Sailors open the lock of a winch handle with a gloved thumb, in sun and salt. Heights are from the handle's flat head, on the lock's axis.
- The lever turns a 5.8 mm shaft that comes up to +9.1, through a 2 mm pin, 18 mm long, crossing it at +6.1, square to the handle when the lock is shut.
- A well below, 15 mm across, has its floor at -10. A coil spring, 10.3 mm inside, stands in it. The spring's upright 1.1 mm leg, 5.9 mm from the axis on the grip side, reaches +8.8 and pushes the lever shut with 70 to 95 N mm.
- Beside the well is a bay, open to 13 mm from the axis on the grip side. Its walls, 3.5 and 7.2 mm either side of the centreline, must stop the lever at 0 and 22.5 degrees.
- Thumb force under 15 N; a shove of 100 N does no harm.
- The shaft pulls down with up to 200 N.
- Rinsing water must reach the shaft. 20,000 a year.

UV-stabilised acetal, moulded, slides on anodised metal and shrugs off salt. The lever is 27 mm long and rises to about 18 mm at its tail, with hollow flanks for the thumb. Pushed 13.5 mm from the axis, it opens at 7 N.

A hub goes down to the well's floor and carries the 200 N pull there, so the lever's skirt stays 0.5 mm above the head. The pin bears on the hub's walls with about 27 MPa. The shaft's bore is blind at the height where the cross holes meet, and two notches in the hub's foot let water in.

The stop is a lug 7 mm wide and 2.6 mm thick, 10 mm out. A 100 N shove at the tail, 17 mm out, loads it most at the open stop. There it meets the wall 22.5 degrees askew and 8.4 mm out, with 100 x 17 / 8.4 = about 200 N, which bends it with about 34 MPa, some half of acetal's yield. The inside is cored to walls of about 2.2 mm. Two ribs form a 2 mm slot for the spring's leg, and a cross rib backs the lug. Skirt, hub and bore have draft.

The part in FreeCAD (millimetres):

```python
"""Thumb lever. z = 0 is the skirt's foot, 0.5 above the handle's head; +X points to the grip."""

from math import cos, radians, sin, tan

import FreeCAD as App
import Part
from FreeCAD import Vector

INSIDE_R = 0.6  # inside corners of the mouldings
DRAFT, BORE_DRAFT = 1, 0.6  # of the mouldings and of their bores
LOCK_PLAY = 0.5  # along the shaft
SHAFT_D = 5.8
PIN_D, PIN_UP = 2, 5.6
OVER_PIN = 3
WELL_DEPTH = 10
LEVER_R, LEVER_TAIL, LEVER_TAPER, LEVER_CORNER, SKIRT_H, CREASE_R = 10.3, 17, 5, 1.2, 4, 1
ROOF = [(8, -0.5, 8.2, 16.5, 5), (12, -1, 5.3, 16, 2), (16, -1, 3.1, 15.5, 1), (18, -1, 2.2, 15.2, 1)]
CROWN_UP, CROWN_R, CROWN_SLOPE, PEAK_R = 11.7, 16, 28, 6  # the domed back, which meets the hollow flanks in a crease
LEVER_WALL = 2.2
HOLLOW = [(8, 0, 5.7, 14.3, 5), (12, 0, 3.1, 13.8, 2), (15.5, 0, 1.6, 13.4, 1)]
HUB_D, HUB_BORE = 9.5, SHAFT_D + 0.15
HUB_L, HUB_ROOF = WELL_DEPTH + LOCK_PLAY, PIN_UP + OVER_PIN  # the shaft bottoms with the cross holes level
NOTCH_W, NOTCH_H = 3, 2  # lets rinsing water through the hub to the shaft
SLOT_W, SLOT_WALL = 2, 1.2  # takes the spring's upright leg
LUG_X, LUG_W, LUG_T, LUG_H = 10, 7, 2.6, 3  # stop lug

X, Y, Z = Vector(1, 0, 0), Vector(0, 1, 0), Vector(0, 0, 1)


def slope(angle):
    return tan(radians(angle))


def plan(z, centre, radius, tail, taper, corner):
    """A round nose, and two sides that close in toward a square tail."""

    def arc(x, y, r, start, end):
        return Part.ArcOfCircle(Part.Circle(Vector(x, y, z), Z, r), radians(start), radians(end))

    x = tail - corner
    y = (radius - corner - (x - centre) * sin(radians(taper))) / cos(radians(taper))
    nose = arc(centre, 0, radius, 90 - taper, 270 + taper)
    right = arc(x, -y, corner, 270 + taper, 360)
    left = arc(x, y, corner, 0, 90 - taper)
    outline = [
        nose,
        Part.LineSegment(nose.EndPoint, right.StartPoint),
        right,
        Part.LineSegment(right.EndPoint, left.StartPoint),
        left,
        Part.LineSegment(left.EndPoint, nose.StartPoint),
    ]
    return Part.Wire([curve.toShape() for curve in outline])


def crown(wall):
    """The cylinder that domes the back, less a wall."""
    axis_x = CROWN_R - CROWN_UP * cos(radians(CROWN_SLOPE))
    upright = Part.makeCylinder(CROWN_R - wall, 4 * LEVER_TAIL, Vector(axis_x, 0, -2 * LEVER_TAIL))
    return upright.rotated(Vector(), Y, 90 - CROWN_SLOPE)


def lever_form(wall, rows):
    """An upright skirt, two hollow flanks, and a back that climbs from the round nose to a peak at the tail."""
    radius, tail, inset = LEVER_R - wall, LEVER_TAIL - wall, SKIRT_H * slope(DRAFT)
    foot = plan(0, 0, radius, tail, LEVER_TAPER, LEVER_CORNER)
    top = plan(SKIRT_H, 0, radius - inset, tail - inset, LEVER_TAPER, LEVER_CORNER - inset)
    sections = [plan(*row, LEVER_CORNER) for row in rows]
    skirt = Part.makeLoft([foot, top], True, True)
    flanks = Part.makeLoft([top, *sections], True, False, False, 8)
    return skirt.fuse(flanks).common(crown(wall))


def rib(start, along, width, height):
    """A straight wall from z = 0, which widens upward; a negative height hangs it down."""
    side = Vector(-along.y, along.x, 0).normalize()
    near, far = side * (width / 2), side * (width / 2 + height * slope(DRAFT))
    end = start + Z * height
    outline = Part.makePolygon([start - near, start + near, end + far, end - far, start - near])
    return Part.Face(outline).extrude(along)


def top_face(shape):
    return max(shape.Faces, key=lambda face: face.CenterOfMass.z)


outside, inside = lever_form(0, ROOF), lever_form(LEVER_WALL, HOLLOW)
roof_h = ROOF[-1][0]
cross_rib = rib(Vector(LUG_X, -LEVER_R, 0), Y * (2 * LEVER_R), LUG_T, roof_h)
slot_walls = [
    rib(Vector(0, side * (SLOT_W + SLOT_WALL) / 2, 0), X * LUG_X, SLOT_WALL, roof_h) for side in (-1, 1)
]
hollow = inside.cut([cross_rib, *slot_walls])

peak = min(top_face(outside).Edges, key=lambda edge: edge.CenterOfMass.x)
lever = outside.makeFillet(PEAK_R, [peak])
crease = max(top_face(lever).Edges, key=lambda edge: edge.CenterOfMass.x)
lever = lever.makeFillet(CREASE_R, [crease])
lever = lever.cut(hollow)

# Stop lug, under the cross rib
lug_y = (LUG_W - LUG_T) / 2
lug_end = Part.makeCone(
    LUG_T / 2 - LUG_H * slope(DRAFT), LUG_T / 2, LUG_H, Vector(LUG_X, lug_y, -LUG_H), Z, 180
)
lug = rib(Vector(LUG_X, -lug_y, 0), Y * (2 * lug_y), LUG_T, -LUG_H).fuse(
    [lug_end, lug_end.rotated(Vector(LUG_X, 0, 0), Z, 180)]
)

# The hub guides the spring and bears on the well's floor. Its top ends within the lever's back.
hub = Part.makeCone(
    HUB_D / 2 - HUB_L * slope(DRAFT),
    HUB_D / 2 + roof_h * slope(DRAFT),
    HUB_L + roof_h,
    Vector(0, 0, -HUB_L),
).common(crown(LEVER_WALL / 2))
bore = Part.makeCone(
    HUB_BORE / 2 + (HUB_ROOF + HUB_L) * slope(BORE_DRAFT),
    HUB_BORE / 2,
    HUB_ROOF + HUB_L,
    Vector(0, 0, -HUB_L),
)
bore = bore.makeFillet(INSIDE_R, [max(bore.Edges, key=lambda edge: edge.CenterOfMass.z)])
notch = Part.makeBox(HUB_D, NOTCH_W, 2 * NOTCH_H, Vector(-HUB_D / 2, -NOTCH_W / 2, -HUB_L - NOTCH_H))
pin = Part.makeCylinder(PIN_D / 2, 2 * LEVER_R, Vector(0, -LEVER_R, PIN_UP), Y)

result = lever.fuse(lug).fuse(hub).cut(bore).cut(notch).cut(pin).removeSplitter()
Part.show(result)
```
